- Cover over a drone's battery bay, taken off by hand at each battery change.
- Datum: x aft from the opening's front edge, y from the centre plane.
- The opening is 100 mm wide and 256 mm long, with 44 mm radii at its front corners. The wing's fairing begins 0.3 mm behind it.
- The outside continues the hull: a crown that drops about 9 mm at the sides.
- Foam tape, 5 mm wide and 3 mm high, lies along the front and both sides on a ledge 3.6 mm below the outer surface. It stops rattle and run-off onto the battery; the hull is vented, not watertight.
- Two bought latches, 30 × 8 × 8 mm, have knobs at x = 55 and 229 on the centreline. Their 3 mm bolts run 10 mm under the crown and shoot forward and aft into two plywood frames, 4 mm thick, whose front faces are at x = 28 and 252. The 4 mm knobs slide 6 mm.
- The battery's lifting loop, 20 mm wide, rises on the centreline to 5 mm below the hatch.
- Air lifts it with 14 N at 30 m/s.
- −20 to +50 °C, rain; 100 a year.

Only two points on the centreline hold this hatch down, while foam and air push it up along its edges. A plain thin shell would bow there and lose the seal.

The shell is 1.5 mm thick, which squeezes the foam from 3.0 to 2.1 mm. Two ribs, 1.5 mm thick and 11 to 14 mm deep, run 184 mm along it. They stand 33 mm off the centre, near the foam and well clear of the battery's loop.

Alone, these ribs would lose the seal at 30 m/s, because they stiffen the hatch lengthwise only. Held on the centreline, each 50 mm half would bend up under the air's 0.00055 N/mm² by 0.00055 × 50⁴ / (8 × 1700 × 1.5³ / 12) = 0.9 mm at its edge, which is all of the foam's squeeze. So cross ribs at x = 45 and 219, 1.5 mm thick and 8 mm deep, run from each latch pad to both long ribs. Each of their four arms carries 3.5 N, a quarter of the air's lift. With the skin above it an arm is 9.5 mm deep, and gives by 3.5 × 33³ / (3 × 1700 × 1.5 × 9.5³ / 12) = 0.2 mm. Between the cross ribs, each long rib and its 50 mm of skin, about 1000 mm⁴ together, bow by 5 × 0.0275 × 174⁴ / (384 × 1700 × 1000) = 0.2 mm. The sides thus lift by 0.4 mm, and the foam stays squeezed. The rear cross rib passes about 5 mm above the battery's loop, which slopes down there.

Sintered PA12 suits this: curved skin, ribs and latch seats come out as one piece without tools. Each latch has a flat pad under the crown, 6 mm down, to be bonded to. A slot 12 × 4.4 mm lets the knob travel its 6 mm.

The edge leaves 0.3 mm at the front and sides, so the hatch drops in by hand. It is painted against weather.

The part in build123d (millimetres):

```python
"""Front hatch. x runs aft from the spinner's tip, so the opening's front edge is at x = 247; z is up from the thrust line."""

import math
from bisect import bisect
from functools import cache
from itertools import accumulate
from build123d import *

def about(middle, size):
    return middle - size / 2, middle + size / 2


HULL = [  # x, half width, top, bottom, fullness, draft toward the centre seam
    (54, 22, 21, -22, 2.0, 0),
    (60, 41, 32, -38, 2.3, 0),
    (80, 62, 42, -59, 2.6, 0.02),
    (129, 77, 45, -86, 2.8, 0.05),
    (200, 88, 47, -135, 2.8, 0.05),
    (290, 93, 48, -172, 2.8, 0.05),
    (380, 96, 47, -181, 2.8, 0.05),
    (500, 96, 44, -184, 2.8, 0.05),
    (650, 95, 31, -189, 2.8, 0.05),
    (800, 90, 6, -188, 2.8, 0.05),
    (880, 84, 1, -171, 2.8, 0.05),
    (980, 73, 4, -138, 2.7, 0.05),
    (1100, 55, 6, -102, 2.6, 0.05),
    (1250, 38, 5, -68, 2.4, 0.05),
    (1380, 30, 4, -46, 2.4, 0.04),
    (1470, 25, 1, -38, 2.3, 0.02),
    (1495, 20, -4, -33, 2.1, 0),
    (1506, 12, -10, -27, 2.0, 0),
    (1511, 4, -15, -21, 2.0, 0),
]
WAIST = 0.55  # the widest line, as a share of the depth
COWL_X = 129
CONE_X = 1262  # the tail cone is a piece of its own
SHELL = 1.5
PLAY = 0.3  # round hatches and covers
PLY = 4
NOSE_F = 275
PACK_F = 499
SADDLE_X = (PACK_F + PLY, 800)
FRONT_HATCH = (247, SADDLE_X[0], 50, 50, 44)  # front, back, half widths there, radius of the front corners
KNOBS = [(302, -1), (476, 1), (890, -1)]  # x of each sprung bolt's knob, the way that it shoots
BOLT_DROP = 10
BOLT_TRAVEL = 6
KNOB_D = 4
LATCH_X, LATCH_W = (-11, 19), 8  # the bolt's housing, from the knob
HATCH_RIB_X, HATCH_RIB_Y, HATCH_RIB_Z = (286, 470), (33, 34.5), 29  # stiffen the hatch lengthwise
CROSS_RIB_X, CROSS_RIB_T, CROSS_RIB_DEPTH = (292, 466), 1.5, 8  # stiffen it across; depth under the skin


def blend(rows, at):
    """The row at a place between the given ones, on curves that never overshoot them."""
    xs = [r[0] for r in rows]
    k = min(max(bisect(xs, at) - 1, 0), len(xs) - 2)
    h = xs[k + 1] - xs[k]
    t, out = (at - xs[k]) / h, []
    for ys in list(zip(*rows))[1:]:
        before, rate, after = ((ys[i + 1] - ys[i]) / (xs[i + 1] - xs[i]) for i in (max(k - 1, 0), k, min(k + 1, len(xs) - 2)))
        p, q = (2 * a * rate / (a + rate) if a * rate > 0 else 0 for a in (before, after))
        out.append((1 + 2 * t) * (1 - t) ** 2 * ys[k] + t * (1 - t) ** 2 * h * p + t * t * (3 - 2 * t) * ys[k + 1] + t * t * (t - 1) * h * q)
    return out


def stations(rows, start, end, step=18):
    """Places from start to end at even steps along the surface."""
    fine = [start + (end - start) * k / 400 for k in range(401)]
    sizes = [blend(rows, x)[:3] for x in fine]
    run = [0, *accumulate(math.hypot(fine[1] - start, max(abs(v - u) for u, v in zip(a, b))) for a, b in zip(sizes, sizes[1:]))]
    count = max(round(run[-1] / step), 3)
    inner = [(bisect(run, s := run[-1] * k / count) - 1, s) for k in range(1, count)]
    return [start, *(fine[i] + (fine[1] - start) * (s - run[i]) / (run[i + 1] - run[i]) for i, s in inner), end]


def spline(point, start, end, count):
    """A smooth edge through point(t), t from start to end."""
    step, tiny = (end - start) / count, 1e-3
    ways = [(point(start + step * tiny) - point(start)) / tiny, (point(end) - point(end - step * tiny)) / tiny]
    return Edge.make_spline([point(start + step * k) for k in range(count + 1)], ways, parameters=list(range(count + 1)), scale=False)


@cache
def hull_row(x):
    return blend(HULL, x)


def hull_point(x, turn, depth=0.0):
    """On the right side, from the crown (turn 0) to the keel (pi), depth under the outside."""
    def outside(x, turn):
        half, top, bottom, full, draft = hull_row(x)
        waist, s, c = bottom + WAIST * (top - bottom), math.sin(turn), math.cos(turn)
        r = (abs(s) ** full + abs(c) ** full) ** (-1 / full)
        return Vector(x, half * r * s, waist + r * c * ((top - waist if c > 0 else waist - bottom) - draft * half * r * abs(s)))

    p = outside(x, turn)
    if not depth:
        return p
    n = (outside(x + 1, turn) - outside(x - 1, turn)).cross(outside(x, turn + 0.05) - outside(x, turn - 0.05)).normalized()
    return p - Vector(0, n.Y, n.Z) * (depth / (n.Y**2 + n.Z**2))


def hull_side(x, depth):
    return spline(lambda turn: hull_point(x, turn, depth), 0, math.pi, 16)


def both_sides(edge):
    return Wire([edge, edge.mirror(Plane.XZ)])


@cache
def hull(start, end, depth=0.0):
    """The fuselage as a solid, from one x to another."""
    step = 9 if start < COWL_X - 20 or end > CONE_X + 50 else 18
    return Solid.make_loft([both_sides(hull_side(x, depth)) for x in stations(HULL, start, end, step)])


def hull_where(x, depth, ahead, low, high):
    """The point of a section, between two turns, at which ahead(point) stops being true."""
    for _ in range(30):
        turn = (low + high) / 2
        low, high = (turn, high) if ahead(hull_point(x, turn, depth)) else (low, turn)
    return hull_point(x, low, depth)


def crown(x, y=0.0, depth=0.0):
    return hull_where(x, depth, lambda p: p.Y < y, 0, math.pi / 2).Z


CUT, KEEP = Mode.SUBTRACT, Mode.INTERSECT
SIDES = (1, -1)
Z = Vector(0, 0, 1)
FAR = 2000
CROWN = -45


def block(xs, ys, zs, mode=Mode.ADD):
    """A box between two x, two y and two z."""
    add(Solid.make_box(*(max(v) - min(v) for v in (xs, ys, zs)), Plane((min(xs), min(ys), min(zs)))), mode=mode)


def panel(xs, ys, radius=0.0, mode=Mode.ADD):
    """In a sketch: a rectangle between two x and two y."""
    with Locations((sum(xs) / 2, sum(ys) / 2)):
        size = [max(v) - min(v) for v in (xs, ys)]
        RectangleRounded(*size, radius, mode=mode) if radius else Rectangle(*size, mode=mode)


def hatch_outline(hatch, grow=0.0):
    """Seen from above."""
    front, back, wide, narrow, radius = hatch
    with BuildSketch() as outline:
        Polygon((front - grow, wide + grow), (front - grow, -wide - grow), (back, -narrow - grow), (back, narrow + grow), align=None)
        fillet(outline.vertices().group_by(Axis.X)[0], radius + grow)
    return outline.sketch


def above(outline, z=CROWN):
    return Solid.extrude(outline.face().translate(Z * z), Z * 120)


def hull_layer(outline, outer, inner, z=CROWN):
    """The part of the hull's crown or belly between two depths that lies within an outline."""
    box = outline.bounding_box()
    span = round(box.min.X) - 4, round(box.max.X) + 4
    return (hull(*span, outer) & above(outline, z)).solid() - hull(span[0] - 1, span[1] + 1, inner)


def bolt_place(x, way):
    """On the bolt's axis, under its knob; x points the way that it shoots."""
    return Pos(x, 0, round(crown(x)) - BOLT_DROP) * Rot(0, 0, 90 - 90 * way)


def latch_pad(x, way):
    with Locations(bolt_place(x, way)):
        block(LATCH_X, about(0, LATCH_W + 2), (LATCH_W / 2, BOLT_DROP - 1))
        with BuildSketch() as slot:
            panel(about(-BOLT_TRAVEL / 2, BOLT_TRAVEL + KNOB_D + 2), about(0, KNOB_D + 0.4), 2)
    extrude(bolt_place(x, way) * slot.sketch, 2 * BOLT_DROP, mode=CUT)


with BuildPart() as ribs:
    for x in CROSS_RIB_X:
        for side in SIDES:  # from the latch pad's side, clear of the housing under it, to the long rib
            block(about(x, CROSS_RIB_T), [side * y for y in (LATCH_W / 2 + 1, HATCH_RIB_Y[0])], (HATCH_RIB_Z, FAR))
    add(hull(NOSE_F, PACK_F, SHELL + CROSS_RIB_DEPTH), mode=CUT)
    for side in SIDES:
        block(HATCH_RIB_X, [side * y for y in HATCH_RIB_Y], (HATCH_RIB_Z, FAR))
    add(hull(NOSE_F, PACK_F, SHELL / 2), mode=KEEP)
with BuildPart() as hatch:
    add([hull_layer(hatch_outline(FRONT_HATCH, -PLAY), 0, SHELL), ribs.part])
    for knob in KNOBS[:2]:
        latch_pad(*knob)

result = hatch.part
```
